It connects a robot joint's gear to the next link and passes 56 Nm at peak. Datum: the gear's output face, z positive into the gear.
- Gear: bore Ø43.2; eight M3 threads on Ø54, the first at 22.5°.
- Next link: a Ø80 bore from z = -1 to a shoulder at z = -9. Twelve radial M3 screws at z = -5, the first at 0°, and a Ø3 dowel at 15° in the same plane.
- A thin cable tube with a Ø9.97 end is fixed on the axis and runs back through the gear.
- The motor shaft's Ø13 nose starts at z = 1.5 and turns round that tube. A 13 x 19 x 3 seal must keep the gear's grease out of the shaft.
- Both links must stay concentric.
- 40 a year.

Everything here is round and concentric, so it is turned from 6061-T6 in two chuckings and drilled in a jig.

A 3 mm web lies on the gear's face, with a 2 mm high pilot of Ø43.16 in its bore. Eight M3 screws on Ø54 share 56 Nm at 56 / 0.027 / 8 = 259 N each, which clamping takes as friction.

Outside, the web turns into a 6 mm thick rim of Ø79.96 that reaches back to the link's shoulder. Six millimetres gives the radial M3 screws two diameters of thread, at 117 N each. The dowel's hole is reamed 0.02 mm under size, so the dowel stays put when the joint is apart.

In the middle a short hub holds the Ø19 seal, its floor 1 mm above the gear's face and 0.5 mm clear of the turning nose. Below it, 4 mm of Ø10.02 bore leaves a thin film of adhesive round the cable tube.

The part in build123d (millimetres):

```python
"""Large output flange. z = 0 is the joint's origin; the gear's output face, the brief's datum, lies at z = -62."""

import math
from dataclasses import dataclass
from build123d import *

SEAM_GAP = 1
BAND_WALL = 2
SEAM_WALL = 3
SINK = 0.2
KEY_D = 3
KEY_OUT = 2.5
PLAY = 0.04
TIGHT = 0.02
PLATE = 3
CUP_FLANGE = 2.5
CUP_BACK = 7
WINDING = 3
WINDING_AIR = (1, 1.5)
FLANGE_WEB, FLANGE_RIM, FLANGE_PILOT = 3, 6, 2
HUB = 8.5
NOSE_SEAL = 19
SEAL_FLOOR = 1
SEAL_WIDE = 3
TUBE_SEAT = 10
STAR_TIP = 14.8
POST_HIGH = 10
POST_STUD = 4
BRIDGE = 3
BOARD_POSTS = {"Board post": (POST_HIGH, POST_STUD, 7), "Upper board post": (8, 6, 5)}   # under the bridge and on it: height, stud, depth of the thread
SLEEVE = (4, 3, 12, 8)                  # round the motor's wires: outside, bore, length, height over the cup
BOARD_Z = POST_HIGH + BRIDGE + BOARD_POSTS["Upper board post"][0]


@dataclass(frozen=True)
class Size:
    """One size of joint. Its origin is where barrel and port cross; +z points to the cap, +x along the port."""
    name: str
    d: float            # barrel
    front: float        # z of the barrel's output end
    port: float         # x of the port's end
    rim: float          # z of the slanted rim on the axis
    slant: float        # degrees of the rim
    top: float          # z of the cap's top
    band: float         # width of a seam
    seam: tuple         # radial screws: thread, count
    gear: tuple         # outside, length, ring bolt circle, output ring, output bolt circle, flexspline
    gear_screws: tuple  # thread, count, length in the ring
    motor: tuple        # stator outside, length of its stack, rotor outside, rotor bore
    board: tuple        # outside, circle of its posts
    drive: tuple        # rated and peak Nm, each the lesser of what the gear bears and the motor gives at 70% efficiency; degrees a second
    spring: tuple       # turns, free height and newtons of the clutch's spring; dry bronze on steel then slips at the joint's peak torque

    band_seat = property(lambda s: s.d - 2 * BAND_WALL)
    spigot = property(lambda s: s.band_seat - 2 * SEAM_WALL)
    mouth = property(lambda s: s.front - SEAM_GAP)          # where the next link begins
    gear_back = property(lambda s: s.front + s.gear[1])
    ledge = property(lambda s: s.gear_back + PLATE + CUP_FLANGE)
    cup_d = property(lambda s: s.motor[0] + 6)
    stator = property(lambda s: s.gear_back + HUB + WINDING_AIR[0])
    stack = property(lambda s: s.stator + WINDING)
    stack_end = property(lambda s: s.stack + s.motor[1])
    wall = property(lambda s: s.stack_end + WINDING + WINDING_AIR[1])
    back = property(lambda s: s.wall + CUP_BACK)
    lead_r = property(lambda s: max(s.motor[0] / 2 - 3, STAR_TIP + SLEEVE[0] / 2 + 1.2))
    board_z = property(lambda s: s.back + BOARD_Z)


LARGE = Size("Large", 90, -62, 57, 38, 12, 55, 8, (3, 12), (80, 32.5, 74, 66, 54, 43), (3, 8, 40), (60, 31, 36, 26), (58, 47), (48, 56, 180), (8, 3.3, 110))
ADD = Mode.ADD
CUT = Mode.SUBTRACT
PITCH = {2: 0.4, 2.5: 0.45, 3: 0.5, 4: 0.7, 5: 0.8, 6: 1, 8: 1.25, 10: 1.5}
CLEAR = {2: 2.4, 2.5: 2.9, 3: 3.4, 4: 4.5, 5: 5.5, 6: 6.6, 8: 9, 10: 11}
SUNK_HEAD = {2.5: 5.6, 3: 6.72, 4: 8.96, 5: 11.2, 6: 13.44, 8: 17.92}  # ISO 10642
DOWN = (0, 0, -1)
LEFT = (-1, 0, 0)


def sin(a):
    return math.sin(math.radians(a))


def cos(a):
    return math.cos(math.radians(a))


def tan(a):
    return math.tan(math.radians(a))


def polar(r, a, z=0):
    return r * cos(a), r * sin(a), z


def circle_of(count, start=0):
    return [start + 360 * k / count for k in range(count)]


def frame(origin, z, x=None):
    return Location(Plane(origin, x_dir=x, z_dir=z))


def outline(corners):
    """A face through corners (x, y). A third number breaks the corner: a chamfer if positive, a radius if negative."""
    runs = []
    for a, b, c in zip(corners[-1:] + corners[:-1], corners, corners[1:] + corners[:1]):
        p, size = Vector(*b[:2]), b[2] if len(b) > 2 else 0
        u, v = (Vector(*a[:2]) - p).normalized(), (Vector(*c[:2]) - p).normalized()
        half = u.get_angle(v) / 2
        back = size if size >= 0 else -size / tan(half)
        crown = [p + (u + v).normalized() * -size * (1 / sin(half) - 1)] if size < 0 else []
        runs.append([p + u * back, *crown, p + v * back] if size else [p])
    edges = []
    for run, following in zip(runs, runs[1:] + runs[:1]):
        if len(run) > 1:
            edges.append(Edge.make_three_point_arc(*run) if len(run) == 3 else Edge.make_line(*run))
        if (following[0] - run[-1]).length > 1e-6:
            edges.append(Edge.make_line(run[-1], following[0]))
    return Face(Wire(edges))


def turn(section, mode=ADD, on=Location()):
    """Revolves the half section (r, z) about the z axis of on."""
    revolve(on * (Plane.XZ * outline(section)), Axis.Z.located(on), mode=mode)


@dataclass(frozen=True)
class Bore:
    """A drilled hole of full diameter d to depth; tapped M tap to tap_depth, countersunk to sink, or reamed."""
    at: tuple
    along: tuple
    d: float
    depth: float
    tap: float = 0
    tap_depth: float = 0
    sink: float = 0
    ream: bool = False
    fine: float = 0     # the pitch, if it isn't the coarse one


def tapped(at, along, m, depth, through=False, fine=0):
    """depth is the thread's; tap and drill run on past a through hole."""
    pitch = fine or PITCH[m]
    depth += 2 * pitch * through
    return Bore(at, along, round(20 * (m - pitch) + 0.01) / 20, round(depth + 1.6 * pitch, 1), m, depth, fine=fine)


def clear(at, along, m, depth, sunk=None):
    """A through hole for an M m screw; sunk: how far a countersunk head lies below the face."""
    return Bore(at, along, CLEAR[m], depth + 0.5, sink=0 if sunk is None else SUNK_HEAD[m] + 2 * sunk)


def reamed(at, along, d, depth):
    return Bore(at, along, d, depth + 1, ream=True)


def drill(bores):
    cutters = []
    for b in bores:
        r = b.d / 2
        mouth = [(b.sink / 2 + 1, -1), (r, b.sink / 2 - r)] if b.sink else [(b.tap / 2, 0), (b.tap / 2, b.tap_depth), (r, b.tap_depth)] if b.tap else [(r, 0)]
        section = outline([(0, mouth[0][1]), *mouth, (r, b.depth), (0, b.depth + 0.6 * r)])
        cutters.append(frame(b.at, b.along) * Solid.revolve(Plane.XZ * section, 360, Axis.Z))
    add(cutters, mode=CUT)


def seam_bores(s, end, female):
    """The radial screw circle of a seam. end: a frame on the female rim, its z pointing out of the mouth."""
    (m, count), r, bores = s.seam, (s.band_seat if female else s.spigot) / 2, []
    for a in circle_of(count):
        at = (end * Pos(polar(r, a, -s.band / 2))).position
        along = (end * Pos(0, 0, -s.band / 2)).position - at
        at, along = tuple(at), tuple(along.normalized())
        bores.append(clear(at, along, m, SEAM_WALL + 0.5, SINK) if female else tapped(at, along, m, FLANGE_RIM, through=True))
    return bores


def key_place(s, end):
    """The seam's dowel lies half a pitch from a screw; its z points inward."""
    return end * Rot(0, 0, 180 / s.seam[1]) * frame((s.spigot / 2 + KEY_OUT, 0, -s.band / 2), LEFT)


def spigot_bores(s, end):
    key = key_place(s, end)
    mouth = (key * Pos(0, 0, KEY_OUT)).position
    return seam_bores(s, end, False) + [reamed(tuple(mouth), tuple((mouth - key.position).normalized()), KEY_D - TIGHT, FLANGE_RIM)]


def gear_bolts(s, z=0, output=False):
    count = s.gear_screws[1]
    return [polar(s.gear[4 if output else 2] / 2, a, z) for a in circle_of(count, 180 / count)]


def output_flange_section(s):
    r, pilot, bore, face = (s.spigot - PLAY) / 2, s.gear[5] / 2 + 0.1 - PLAY / 2, TUBE_SEAT / 2 + 0.01, s.mouth - s.band
    seal, floor, hub = NOSE_SEAL / 2, s.front + SEAL_FLOOR, s.front + SEAL_FLOOR + SEAL_WIDE
    return [(bore, s.front - FLANGE_WEB, 0.3), (r - FLANGE_RIM, s.front - FLANGE_WEB), (r - FLANGE_RIM, face, 0.3), (r, face, 0.4), (r, s.front, 0.3),
            (pilot, s.front), (pilot, s.front + FLANGE_PILOT, 0.3), (seal + 2, s.front + FLANGE_PILOT), (seal + 2, hub, 0.3), (seal, hub, 0.3), (seal, floor), (bore, floor)]


def output_end(s):
    return Pos(0, 0, s.mouth)


def output_flange_bores(s):
    return [clear(at, DOWN, s.gear_screws[0], FLANGE_WEB) for at in gear_bolts(s, s.front, True)] + spigot_bores(s, output_end(s))


s = LARGE
section = output_flange_section(s)
bores = output_flange_bores(s)

with BuildPart() as p:
    turn(section)
    if bores:
        drill(bores)

result = p.part
```
